Four 13 mm cables pass from a welding robot's iron base into the connector box behind it, and this piece holds their M25 glands, which have 9 mm of thread, 30 mm hexagons and 6 mm nuts of 32 mm across flats. It is clamped between the base and a gasket on the box's end, about 180 wide and 134 high. Seen from behind, with the datum at the centre of the 104 × 90 mm cable window in the base, the box end runs from 68 below to 66 above; four M6 screws pass at (±64, −15) and (±64, 47), and a 10 mm earthing sleeve must reach bare iron at (64, 16). The cables tug lightly as the robot turns; dust must stay out of the box. 400 are needed a year.

The gland thread settles the thickness: 9 mm less the 6 mm nut leaves 3 mm, so I use 3 mm DC01 sheet, laser cut, tumbled and powder coated. A flat plate also lets the gland nuts be tightened on the bench before the box goes on.

The four gland holes are 25.4 mm, on 48 × 42 mm about the window's centre. A nut measures 37 mm over its corners, so neighbours stay 5 mm apart at the closest, and the nuts clear the window's edge by at least 5 mm.

The outline, 178 × 134 mm with 3 mm corners, backs the gasket over the box's end. The screws pass through 6.6 mm holes. The earthing sleeve gets an 11 mm hole of its own, because contact through a coated plate could not be relied on.

The model, in CadQuery:

```python
"""Gland plate, seen from behind: x to the right, y up, z = 0 on the face toward the base. The centre of the base's window lies at (0, 87)."""

import cadquery as cq


def grid(dx, dy, x=0, y=0):
    return [(x + i * dx / 2, y + j * dy / 2) for i, j in ((-1, -1), (1, -1), (1, 1), (-1, 1))]


CLEARANCE = {3: 3.4, 4: 4.5, 5: 5.5, 6: 6.6, 8: 9, 10: 11}

BOX_HALF, BOX_LOW, BOX_HIGH = 90, 19, 153
GLAND_PLATE_THICK = 3  # the plate lies between base and box

EARTH_SLEEVE = (5.3, 10, 20)
BASE_EARTH_SCREW = (64, 103)
BOX_SCREWS = grid(128, 62, 0, 103)

GLAND_THREAD, GLAND_POINTS = 25, [(x, y) for x in (24, -24) for y in (108, 66)]

result = (
    cq.Workplane("XY")
    .center(0, (BOX_LOW + BOX_HIGH) / 2)
    .rect(2 * (BOX_HALF - 1), BOX_HIGH - BOX_LOW)
    .extrude(GLAND_PLATE_THICK)
    .edges("|Z")
    .fillet(3)
    .faces(">Z")
    .workplane(origin=(0, 0, 0))
    .pushPoints(GLAND_POINTS)
    .hole(GLAND_THREAD + 0.4)
    .pushPoints(BOX_SCREWS)
    .hole(CLEARANCE[6])
    .pushPoints([BASE_EARTH_SCREW])  # way of the earth sleeve
    .hole(EARTH_SLEEVE[1] + 1)
)
```
